The wearer of a forearm prosthesis draws the stump into the socket with a thin sleeve, whose end is pulled out through a hole in the arm. This part lines the way from the inner socket to the outer shell.

Datum: the middle of the mouth, on the shell's outer surface.
- The shell there is close to a cylinder of 34 mm radius. The way runs inward at 39 degrees to the surface's normal. It leans toward the elbow and, seen from outside with the elbow up, 24 degrees off the forearm's length to the right, which is the outer side.
- The socket's seat is 6 mm deep; its floor lies 32 mm inward along the way.
- Seat and shell hole will be bored 0.2 mm over the part; they can take up to 22 mm.
- Clear way for the sleeve: at least 16 mm.
- Nothing may stand out of the shell.
- It must come out from outside before the socket is withdrawn.
- Sweat and cloth rub on it. 400 a year.

A straight round way needs no more than a length of tube. PVC tube of 21 mm outside and 18 mm bore fits the seat, gives the sleeve 2 mm more than it needs and leaves a 1.5 mm wall. It is smooth as bought and sweat does not harm it.

The inner end is sawn square and stands on the seat's floor, 32 mm from the middle of the mouth. The outer end is the only shaped feature. A slanting flat cut would stand out at the sides of the curved shell, so the mouth is milled as a saddle of the shell's own 34 mm radius, lying along the forearm, and ends flush all round. Left sharp, the bore's edge at the mouth would be about 50 degrees on the elbow side, and would fray the sleeve that is pulled over it. So that edge is rounded by 0.5 mm all round; the outer edge stays as milled, flush with the shell.

The outside stays plain, with no flange or step. Bedded in soft sealant, the tube can be twisted loose and drawn out through the shell.

The model, in FreeCAD:

```python
"""Donning tube."""

import math
import FreeCAD as App
import Part
from FreeCAD import Vector

SHELL_ROWS = [  # x, half width, half height, height of the centre
    (-284, 39, 56, 9), (-270, 40.8, 55, 8), (-255, 43.2, 53, 6), (-235, 45.6, 51, 4), (-215, 46.3, 48.3, 1.5), (-190, 45.8, 45.8, 0),
    (-160, 43.4, 43.4, 0), (-130, 39.8, 39.8, 0), (-100, 36.2, 36.2, 0), (-70, 32.1, 32.1, 0), (-46, 28.8, 28.8, 0),
    (-32, 27.6, 27.6, 0), (-16, 26.4, 26.4, 0), (0, 25.4, 25.4, 0)]
TUBE_D, TUBE_BORE, TUBE_L = 21, 18, 32  # the length, from the mouth's middle
TUBE_LIP_R = 0.5  # rounds the bore's edge at the mouth, over which the sleeve is pulled
TUBE_X, TUBE_ANGLE = -85, -13
TUBE_AIM = Vector(-118, 12, -3)  # inside the socket's dome
BATTERY_SLOPE = 7.4


def shell_row(x):
    """Half width, half height and centre height of the shell at x, on a smooth curve through its rows."""
    k = min(max(sum(r[0] <= x for r in SHELL_ROWS) - 1, 0), len(SHELL_ROWS) - 2)
    before, a, b, after = (SHELL_ROWS[min(max(i, 0), len(SHELL_ROWS) - 1)] for i in range(k - 1, k + 3))
    step = b[0] - a[0]
    t = (x - a[0]) / step
    def slope(p, q, r, i):
        rates = [(v[i] - u[i]) / (v[0] - u[0]) for u, v in ((p, q), (q, r)) if u != v]
        return 2 * rates[0] * rates[-1] / (rates[0] + rates[-1]) if rates[0] * rates[-1] > 0 else 0
    return [(1 + 2 * t) * (1 - t) ** 2 * a[i] + t * t * (3 - 2 * t) * b[i]
            + step * t * (1 - t) * ((1 - t) * slope(before, a, b, i) - t * slope(a, b, after, i)) for i in (1, 2, 3)]


def radial(x, angle, r):
    """A place r from the forearm's axis, its Z pointing outward."""
    turn = App.Placement(Vector(0, 0, 0), App.Rotation(Vector(1, 0, 0), angle))
    return turn * App.Placement(Vector(x, 0, r), App.Rotation())


TUBE_CROWN = shell_row(TUBE_X)[0]  # radius of the saddle that leaves the tube flush
TUBE_MOUTH = radial(TUBE_X, TUBE_ANGLE, TUBE_CROWN) * App.Placement(
    Vector(0, 0, 0), App.Rotation(Vector(0, 1, 0), BATTERY_SLOPE))
TUBE_WAY = TUBE_MOUTH.Base - TUBE_AIM
TUBE_SIDE = TUBE_WAY.cross(Vector(1, 0, 0))
TUBE = App.Placement(TUBE_MOUTH.Base, App.Rotation(TUBE_SIDE, TUBE_WAY.cross(TUBE_SIDE), TUBE_WAY, "ZXY"))
TUBE_SADDLE = TUBE.inverse() * TUBE_MOUTH

tube = Part.makeCylinder(TUBE_D / 2, 2 * TUBE_L, Vector(0, 0, -TUBE_L))
tube = tube.cut(Part.makeCylinder(TUBE_BORE / 2, 2 * TUBE_L, Vector(0, 0, -TUBE_L)))

saddle = Part.makeCylinder(TUBE_CROWN, 150, Vector(0, 0, -75))
saddle_place = TUBE_SADDLE * App.Placement(Vector(0, 0, -TUBE_CROWN), App.Rotation(Vector(0, 1, 0), 90))
tube = tube.common(saddle.transformed(saddle_place.toMatrix()))

lip = [e for e in tube.Edges  # the saddle's inner edge
       if all(v.Z > -TUBE_L / 2 and math.hypot(v.X, v.Y) < (TUBE_D + TUBE_BORE) / 4 for v in e.Vertexes)]
tube = tube.makeFillet(TUBE_LIP_R, lip)

result = tube
Part.show(result)
```
